This frame joins a toy robot's deck to its drive. Datum: centre of the lower face, x forward, z up, mm. "Pair" means a point and its half-turn partner.
- Deck: underside at z 7.1, tapping screws (±22.5, ±26.5); nuts below it at (-7, ±42.2), screw heads below it at (10.6, 5.8) and (-24.6, -5.8), all 2.4 high.
- 3 mm tapping screws from below: (±14.2, ±37.7), (±27.3, ±11.8), pairs (15.5, 24.2), (15.5, -14.2), (5.8, -14.6).
- M3 screws from above: (±32.5, ±31.4).
- Tabs 1.4 high: 4 x 1.6 at (±15.5, ±18.8); 1.6 x 4 at (0, ±14.6); 4 x 2 at (±28.9, ±18) and 4 x 1.8 at (±31.4, ±27.3), square to axles splayed 15° endwards, entering 1.3 further out.
- Keys 4 wide, 1.4 below the face, y ±31.1 to ±32.4.
- Gear rims, pair (6.2, -21), rise 0.4; they slide in 8.4 from outside.
- Screw ends and nuts: central 17 x 14, 3.7 high.
- Motor wall's tongue, with the strap feet screwed to it: central 3.2 x 17, 4.6 high.
- 20 N along any axle, splayed or middle, 24.5 below.
- 30,000 yearly.

Twenty newtons on an axle 24.5 mm down put 490 N mm into a hanger's foot, so a flat plate won't do. I make a tray: a 2.2 mm floor with a rim and 1.4 mm ribs, 5 mm high. The ribs box in the feet of the hangers, and of the plates that carry the middle axles, and tie them to the deck posts, and the floor is 3 mm thick over the outer feet.

At 30,000 a year this is an ABS moulding. Every hole, slot and boss runs along z, so the mould needs no slides. The outline and holes repeat after half a turn, so the frame can't be fitted the wrong way round.

The deck stands on four posts, 7.1 mm high. The splayed slots are 5.4 mm long for 4 mm tabs, which leaves the travel. Low stops under the floor take the keys between them. Recesses 0.9 mm deep and 11 mm long let the gear rims slide in, and a 19 x 17.4 mm window clears the screw ends and, by 0.2 mm a side, the motor wall's tongue. The sides are cut back at the middle for the deck's nuts.

The part in CadQuery (millimetres):

```python
"""Base frame."""

from math import cos, radians, sin, tan
import cadquery as cq

DRAFT = 1
SEAT_DRAFT = 0.6  # in the pilot holes
LEAD_IN = 0.3
PLAY = 0.2  # across tabs in their slots
FLOAT = 0.2  # at each end of a gear
PILOT_D = 2.4
CLEAR_D = 3.2
MODULE = 0.5
WHEEL_TEETH = 44
SMALL_TEETH = 18
CENTRES = MODULE * (WHEEL_TEETH + SMALL_TEETH) / 2
WHEEL_R = MODULE * WHEEL_TEETH / 2
INNER_Z = 18
INNER_T = 1.6
OUTER_Z = 32.4
OUTER_T = 1.8
RIB_T = 1.3
OUTER_SCREW_X = 14.2
OUTER_SCREW_OUT = 3.5
OUTER_EAR_WIDTH = 9
TAB_WIDTH = 4
INNER_TAB_X = 15.5
INNER_SCREWS = [(-15.5, 24.2), (15.5, 14.2)]
OUTER_SCREWS = [(end * OUTER_SCREW_X, OUTER_Z + OUTER_T + OUTER_SCREW_OUT) for end in (-1, 1)]
MESH_Z = 27.2  # the plane in which the 44-tooth axle gears meet the blue pinions
WHITE_ANGLE = 53  # of the white gear, seen from the driven blue gear
WHITE_AT = (CENTRES * (1 - cos(radians(WHITE_ANGLE))), CENTRES * sin(radians(WHITE_ANGLE)))
WHITE_Z = INNER_Z + INNER_T + FLOAT
SPLAY = 15
END_AT = (CENTRES + MODULE * SMALL_TEETH / 2 + WHEEL_R * cos(radians(SPLAY)), MESH_Z - WHEEL_R * sin(radians(SPLAY)))
OUTER_HANGER_Z = 2.2
OUTER_HANGER_SCREW = 7.3  # right over the axle, so it is driven from above, into a nut under the hanger's foot
INNER_HANGER_Z = -5.6
INNER_HANGER_T = 2
INNER_HANGER_SCREW = -13
MESH_RUN = 1.4  # the hangers' tabs slide this far, up to the ends of their slots, as the orange gear goes into mesh
WALL_T = 1.6
WALL_SCREW = (14.6, 5.8)
FRAME_T, FRAME_HEIGHT, RIM_T, RIM_HEIGHT, FRAME_CORNER_R = 2.2, 7.1, 1.6, 5, 2
FRAME_SIDE, FRAME_END, FRAME_END_IN = 12.2, 7.4, -19  # its edges, measured like the end axles
FRAME_WAIST = OUTER_SCREW_X - OUTER_EAR_WIDTH / 2  # it is cut back to the outer plates here, for the nuts under the deck
FRAME_RIB_T, FRAME_RIB_ACROSS, FRAME_RIB_Z, HANGER_PAD, STOP_HEIGHT = 1.4, -5.2, 11.6, 3, 1.4
BOSS_D, POST_D, POST_AT = 5.6, 6, (22.5, 26.5)
WINDOW = (19, 17.4)  # for the screw ends, and the motor wall's tongue that they pass through
WHITE_RECESS = (9, 11, 0.9)  # the white wheel runs in it, and slides along it into mesh


def turned(*profile):
    """A solid of revolution about z, from (radius, z) corners."""
    return cq.Workplane("XZ").polyline(profile).close().revolve(360, (0, 0, 0), (0, 1, 0))


def bore(d, mouth, end, lead=LEAD_IN, draft=0):
    """The room of a hole along z, with a lead-in at its mouth."""
    into = lead if end > mouth else -lead
    return turned((0, mouth), (d / 2 + lead, mouth), (d / 2, mouth + into), (d / 2 - abs(end - mouth) * tan(radians(draft)), end), (0, end))


def boss(d, start, end):
    """A drafted boss along z."""
    return turned((0, start), (d / 2, start), (d / 2 - abs(end - start) * tan(radians(DRAFT)), end), (0, end))


def placed(body, points):
    """Copies of a body at points in plan."""
    return cq.Workplane("XY").pushPoints(points).eachpoint(lambda loc: body.val().moved(loc))


def beside_axle(across, along):
    """A point given across and along an end axle, as (x, z) of its side."""
    return (END_AT[0] + across * cos(radians(SPLAY)) + along * sin(radians(SPLAY)), END_AT[1] - across * sin(radians(SPLAY)) + along * cos(radians(SPLAY)))


def frame_side(x):
    """How far out the frame's slanted side edge lies at x."""
    corner = beside_axle(0, FRAME_SIDE)
    return corner[1] + (corner[0] - abs(x)) * tan(radians(SPLAY))


def both_sides(points):
    """Points (x, z) of the right side and their partners on the left, in plan."""
    return [(way * x, -way * z) for x, z in points for way in (1, -1)]


def four_corners(x, z):
    return both_sides([(x, z), (-x, z)])


HANGER_BOLTS = four_corners(*beside_axle(0, OUTER_HANGER_SCREW))
FRAME_BOSSES = both_sides(INNER_SCREWS + OUTER_SCREWS + [WALL_SCREW[::-1]]) + four_corners(*beside_axle(0, INNER_HANGER_SCREW))
POSTS = four_corners(*POST_AT)
WHITE_RECESSES = both_sides([(WHITE_AT[0], WHITE_Z - FLOAT + WHITE_RECESS[1] / 2)])


def frame_ribs():
    """From and to, in one quarter of the frame. They box in the feet of the hangers and plates, and tie them to the post."""
    beside_outer, beside_inner = OUTER_HANGER_Z - PLAY - FRAME_RIB_T / 2, INNER_HANGER_Z + PLAY + FRAME_RIB_T / 2
    return [(beside_axle(FRAME_RIB_ACROSS, FRAME_SIDE - RIM_T), beside_axle(FRAME_RIB_ACROSS, -POST_AT[1])),
            *[(beside_axle(FRAME_END - RIM_T, along), beside_axle(FRAME_RIB_ACROSS, along)) for along in (beside_outer, beside_inner, INNER_HANGER_SCREW)],
            (OUTER_SCREWS[1], (OUTER_SCREW_X, POST_AT[1])),
            (POST_AT, (0, POST_AT[1])),
            (beside_axle(FRAME_RIB_ACROSS, INNER_HANGER_SCREW), (OUTER_SCREW_X, FRAME_RIB_Z)),
            ((OUTER_SCREW_X, FRAME_RIB_Z), (0, FRAME_RIB_Z))]


def make_base_frame():
    """A ribbed tray under the deck. z = 0 is the face that plates and hangers are screwed to; it fits either way round."""
    quarter = [beside_axle(FRAME_END, FRAME_END_IN), beside_axle(FRAME_END, FRAME_SIDE), (FRAME_WAIST, frame_side(FRAME_WAIST)), (FRAME_WAIST, OUTER_Z + OUTER_T)]
    half = quarter + [(-x, y) for x, y in reversed(quarter)]
    outline = cq.Wire.makePolygon([cq.Vector(x, y, 0) for x, y in half + [(-x, -y) for x, y in half]], close=True)
    outline = outline.fillet2D(FRAME_CORNER_R, [v for v in outline.Vertices() if abs(v.X) > END_AT[0] or abs(v.Y) > OUTER_SCREWS[0][1]])

    depth = RIM_HEIGHT - FRAME_T
    spread = depth * tan(radians(DRAFT))
    top = outline.offset2D(-RIM_T, "intersection")[0].moved(cq.Location((0, 0, RIM_HEIGHT)))
    bottom = outline.offset2D(-RIM_T - spread, "intersection")[0].moved(cq.Location((0, 0, FRAME_T)))
    screw_blocks = (
        cq.Workplane("XY", origin=(0, 0, FRAME_T))
        .pushPoints(both_sides([(0, OUTER_SCREWS[0][1])]))
        .rect(2 * (OUTER_SCREW_X + spread), BOSS_D + 2 * spread)
        .extrude(depth, taper=DRAFT)
    )
    room = cq.Workplane(obj=cq.Solid.makeLoft([top, bottom], True)).cut(screw_blocks)

    # the floor is thicker over the outer hanger
    near, far, edge = OUTER_HANGER_Z - FRAME_RIB_T / 2, FRAME_SIDE - RIM_T / 2, FRAME_END - RIM_T / 2
    ribs = (  # of one quarter
        cq.Workplane("XY")
        .polyline([beside_axle(FRAME_RIB_ACROSS, near), beside_axle(edge, near), beside_axle(edge, far), beside_axle(FRAME_RIB_ACROSS, far)])
        .close()
        .extrude(HANGER_PAD)
    )
    for start, end in frame_ribs():
        start, end = cq.Vector(*start, FRAME_T), cq.Vector(*end, FRAME_T)
        along_rib = cq.Plane(origin=(start + end) * 0.5, xDir=end - start, normal=(0, 0, 1))
        ribs = ribs.union(
            cq.Workplane(along_rib)
            .slot2D((end - start).Length + FRAME_RIB_T, FRAME_RIB_T)
            .extrude(depth, taper=DRAFT)
        )
    ribs = ribs.mirror("YZ", union=True).mirror("XZ", union=True)

    def hanger_slots(along, thickness):
        x, z = beside_axle((MESH_RUN - PLAY / 2) / 2, along)
        across_axle = cq.Plane(origin=(x, z, 0), xDir=(cos(radians(SPLAY)), -sin(radians(SPLAY)), 0), normal=(0, 0, 1))
        slot = cq.Workplane(across_axle).rect(TAB_WIDTH + MESH_RUN, thickness + PLAY).extrude(HANGER_PAD)
        return slot.mirror("YZ", union=True).mirror("XZ", union=True)

    frame = (
        cq.Workplane("XY")
        .add(outline)
        .toPending()
        .extrude(RIM_HEIGHT, taper=DRAFT)
        .cut(room)
        .union(ribs)
        .union(placed(boss(POST_D, FRAME_T, FRAME_HEIGHT), POSTS))
        .cut(placed(bore(PILOT_D, FRAME_HEIGHT, 0, draft=SEAT_DRAFT), POSTS))
        .union(placed(boss(BOSS_D, FRAME_T, RIM_HEIGHT), FRAME_BOSSES))
        .cut(placed(bore(PILOT_D, 0, RIM_HEIGHT, draft=SEAT_DRAFT), FRAME_BOSSES))
    )

    # stops for the outer plates, whose key goes between them
    stops = (
        cq.Workplane("XY")
        .pushPoints(both_sides([(0, OUTER_Z - RIB_T / 2)]))
        .rect(2 * OUTER_SCREW_X, RIB_T)
        .extrude(-STOP_HEIGHT)
        .cut(cq.Workplane("XY").rect(TAB_WIDTH + PLAY, 3 * OUTER_Z).extrude(-STOP_HEIGHT))
    )
    frame = frame.union(stops)

    frame = frame.cut(cq.Workplane("XY").pushPoints(WHITE_RECESSES).box(*WHITE_RECESS, centered=(True, True, False)))

    # window, slots for the tabs and holes for the outer hangers' screws
    frame = (
        frame.cut(cq.Workplane("XY").rect(*WINDOW).extrude(HANGER_PAD).edges("|Z").fillet(LEAD_IN))
        .cut(cq.Workplane("XY").pushPoints(both_sides([(0, WALL_SCREW[0])])).rect(WALL_T + PLAY, TAB_WIDTH + PLAY).extrude(HANGER_PAD))
        .cut(cq.Workplane("XY").pushPoints(four_corners(INNER_TAB_X, INNER_Z + INNER_T / 2)).rect(TAB_WIDTH + PLAY, INNER_T + PLAY).extrude(HANGER_PAD))
        .cut(hanger_slots(INNER_HANGER_Z - INNER_HANGER_T / 2, INNER_HANGER_T))
        .cut(hanger_slots(OUTER_HANGER_Z + OUTER_T / 2, OUTER_T))
        .cut(cq.Workplane("XY").pushPoints(HANGER_BOLTS).circle(CLEAR_D / 2).extrude(HANGER_PAD))
    )
    return frame


result = make_base_frame()
```
